We need the soft inside of a prosthetic palm socket for a child. The hand goes in through the wrist end and the thumb comes out at the other.

The hard shell round it is 2 mm thick. Inside, it measures 49 x 43 mm at the wrist edge, 61 x 40 mm at the palm and 36 x 37 mm at the thumb. The palm is 57 x 36 mm and 147 mm round, so it has to squeeze through the wrist end. Flat metal flanges of 6.5 mm lie on the shell's inner face at three places.

Neither edge of the shell may be felt, even when the wrist bends 26 degrees back. Pull cords cross the wrist edge on the back, 2 mm outside the shell's outer face, and must not rub. The thumb needs to swing freely.

It is worn all day with sweat, and needs skin-contact evidence. 100 a year, each shaped to one hand.

This is the only thing the palm touches, so it has to be soft, cover the metal, and keep the hand off both hard edges. It is fabric padding, 2 mm thick, stretched over a model of the child's hand. A stretchy sleeve peels off over the model's widest part, and it gives way when the hand is pushed in.

That alone doesn't let the hand in. The padding leaves 45 x 39 mm at the wrist edge, which is 132 mm round, or 138 mm with the padding pressed to half its thickness. The palm itself must give the other 9 mm, and even the bare shell is only 145 mm round there. Try the shell and its padding on the child first. If the hand doesn't pass without pain, the shell's wrist end must be made deeper toward the palm, away from the cords: 6 mm more gives the full 147 mm.

At the wrist the padding turns outward over the shell's edge into a roll 3.3 mm high, and tucks under at 45 degrees. It stands 1.6 mm out from the shell, inside the 2 mm that the cords leave. That is a small gap, to be checked on the first fitting. The edge is trimmed to a 66 mm arch with a sanding drum.

Round the thumb a roll would be in the way. There the padding runs 2 mm past the shell and flares by 15 degrees, and a sanding cone skives it thin. The thumb then leans on a soft lip.

The skin-contact evidence is still missing, as no make of padding is chosen yet. Choose one whose supplier has reports on cell toxicity, irritation and sensitization (ISO 10993-5, -23 and -10), and have them in hand before a child wears it.

CAD program (FreeCAD, mm):

```python
"""Socket liner. Padding stretched over the model of the hand: an open sleeve with a rolled edge at the wrist and a flared lip round the thumb."""

import math
import FreeCAD as App
import Part
from FreeCAD import Vector

SHELL_T, LINER_T = 2, 2
SOCKET = [(-0.8, -4, 12.6, -5.5, 0.5, 9, 26.5, 23.5),
          (-3.1, -3.2, 21, -14, -4, 5, 29.9, 22.7),
          (-6, -2, 31.5, -25, -8, -2, 32.5, 22),
          (-11.5, 0.8, 43, -29, -15, -6, 30.4, 22.2),
          (-19, 4, 51.5, -34, -23, -8, 25.7, 21.5),
          (-27, 6.8, 57.7, -40, -32, -20, 19.8, 20.5)]
MOUTH_R, TRIM_R = 75, 66  # the wrist edges of shell and liner arch across back and palm, and reach lowest at the two sides
ROLL_OUT, ROLL_H, ROLL_TUCK = 1.6, 3.3, 45  # the liner's rolled wrist edge stands so far out from the shell, is so high, and tucks under at that angle
ROLL_CORE = 0.1  # the radius inside its fold
ROLL_CENTRE = (ROLL_OUT - LINER_T - ROLL_CORE, -LINER_T - ROLL_CORE)
THUMB_LIP, THUMB_FLARE, THUMB_SKIVE = 2, 15, 118  # at the thumb it stands so far proud of the shell, opens at that angle, and is skived to a cone


def loop(points):
    curve = Part.BSplineCurve()
    curve.interpolate(Points=points, PeriodicFlag=True, Parameters=[float(k) for k in range(len(points) + 1)])
    return Part.Wire([curve.toShape()])


def oval(a, b, out=0, count=24):
    """Points round an ellipse, from the palm side, set out from it by out."""
    turns = [math.pi / 2 + 2 * math.pi * k / count for k in range(count)]
    return [Vector(a * math.cos(t), b * math.sin(t), 0) + Vector(b * math.cos(t), a * math.sin(t), 0).normalize() * out for t in turns]


def loft(rings):
    return Part.makeLoft([loop(ring) for ring in rings], False, False, False, 8).Faces


def sleeve(*bands):
    """A wall round the limb; each band of rings is one of its faces."""
    wall = Part.Compound([face for rings in bands for face in loft(rings)])
    wall.sewShape()
    solid = Part.makeSolid(wall.Shells[0])
    if not solid.isValid():
        solid.fix(1e-7, 1e-7, 1e-7)
    return solid


def socket_plane(k):
    x, y, z, rx, ry, rz = SOCKET[k][:6]
    turn = App.Rotation(Vector(1, 0, 0), rx) * App.Rotation(Vector(0, 1, 0), ry) * App.Rotation(Vector(0, 0, 1), rz)
    return App.Placement(Vector(x, y, z), turn)


def z_dir(plane):
    return plane.Rotation.multVec(Vector(0, 0, 1))


def arched(point):
    """A point of the first section, moved onto the arch of the wrist edge."""
    plane = socket_plane(0)
    return point + z_dir(plane) * (math.sqrt(MOUTH_R ** 2 - plane.inverse().multVec(point).x ** 2) - MOUTH_R)


def socket_ring(k, out=0, up=0):
    """Section k, set out square to the wall."""
    plane, (a, b), points = socket_plane(k), SOCKET[k][6:], []
    for inner, outer in zip(oval(a, b), oval(a, b, 1)):
        point = plane.multVec(inner)
        if out:
            way = plane.multVec(outer) - point
            square = abs(way.dot(SOCKET_SKIN.normal(*SOCKET_SKIN.parameter(point)))) if k else 1
            point = point + way * (out / square)
        points.append((point if k else arched(point)) + z_dir(plane) * up)
    return points


def socket_rings(out=0):
    return [socket_ring(k, out) for k in range(len(SOCKET))]


def socket_skin(out=0):
    """The surface through all sections; its normals point away from the limb."""
    return loft(socket_rings(out))[0].Surface


def polar(radius, angle, centre=(0, 0)):
    return centre[0] + radius * math.cos(math.radians(angle)), centre[1] + radius * math.sin(math.radians(angle))


SOCKET_SKIN = socket_skin()
MOUTH = socket_plane(0)
THUMB = MOUTH.inverse() * socket_plane(-1)


def roll_rings(depth):
    """Round the liner's rolled edge, so deep under its skin side, from the tuck to the shell's edge."""
    return [socket_ring(0, *polar(ROLL_CORE + depth, angle, ROLL_CENTRE)) for angle in range(-ROLL_TUCK, 91, 27)]


def tuck_ring(depth, height=ROLL_H + 1.5):
    """Where the tucked-under edge, so deep under its skin side, is that far from the shell's edge."""
    out, up = polar(ROLL_CORE + depth, -ROLL_TUCK, ROLL_CENTRE)
    return socket_ring(0, out - (height + up) * math.tan(math.radians(ROLL_TUCK)), -height)


def thumb_ring(depth, height):
    """The thumb lip, so deep under its skin side and so far beyond the shell's end."""
    plane, flare, (a, b) = socket_plane(-1), math.radians(THUMB_FLARE), SOCKET[-1][6:]
    out = height * math.tan(flare) - (LINER_T - depth) / math.cos(flare)
    return [p + plane.multVec(wider) - plane.multVec(inner) + z_dir(plane) * height
            for p, inner, wider in zip(socket_ring(-1, -SHELL_T), oval(a, b), oval(a, b, out))]


def skin_side_bands():
    """The liner's inner faces, from its rolled edge to the thumb lip; it lies snug round both edges of the shell."""
    turn = [socket_ring(0, *polar(LINER_T, angle, (-SHELL_T, 0))) for angle in (270, 240, 210, 180)]
    shell, count = socket_skin(-SHELL_T), len(turn[0])
    u0, u1, v0, v1 = shell.bounds()
    wall = []
    for up in (0.1, 0.25, 0.4, 0.55, 0.7, 0.85, 0.99):
        v = v0 + (v1 - v0) * up
        around = [u0 + (u1 - u0) * k / count for k in range(count)]
        wall.append([shell.value(u, v) - shell.normal(u, v) * LINER_T for u in around])
    throat = thumb_ring(0, LINER_T * math.sin(math.radians(THUMB_FLARE)))
    bend = [edge + ((p + q) * 0.5 - edge).normalize() * LINER_T for edge, p, q in zip(socket_ring(-1, -SHELL_T), wall[-1], throat)]
    return [(roll_rings(0)[-1], turn[0]), turn, [turn[-1], *wall], [wall[-1], bend, throat], [throat, thumb_ring(0, 2 * THUMB_LIP)]]


def skive_height(radius):
    """Of the cone that opens the thumb lip, beyond the shell's end."""
    return THUMB_LIP + (radius + SHELL_T - sum(SOCKET[-1][6:]) / 2) / math.tan(math.radians(THUMB_SKIVE / 2))


outer, skin, fold, roll = socket_rings(-SHELL_T), skin_side_bands(), roll_rings(0), roll_rings(LINER_T)
lip = [skin[-1][-1], thumb_ring(LINER_T, 2 * THUMB_LIP), outer[-1]]
tuck = [roll[0], tuck_ring(LINER_T), tuck_ring(0), fold[0]]
liner = sleeve(fold, *skin, *zip(lip, lip[1:]), outer, (outer[0], roll[-1]), roll, *zip(tuck, tuck[1:]))
liner.Placement = MOUTH.inverse()

thumb_skive = Part.makeCone(0, 30, skive_height(30) - skive_height(0))
thumb_skive.Placement = THUMB * App.Placement(Vector(0, 0, skive_height(0)), App.Rotation())
wrist_trim = Part.makeCylinder(TRIM_R, TRIM_R, Vector(0, -TRIM_R / 2, -ROLL_H - TRIM_R), Vector(0, 1, 0))

result = liner.cut(thumb_skive).cut(wrist_trim)
Part.show(result)
```
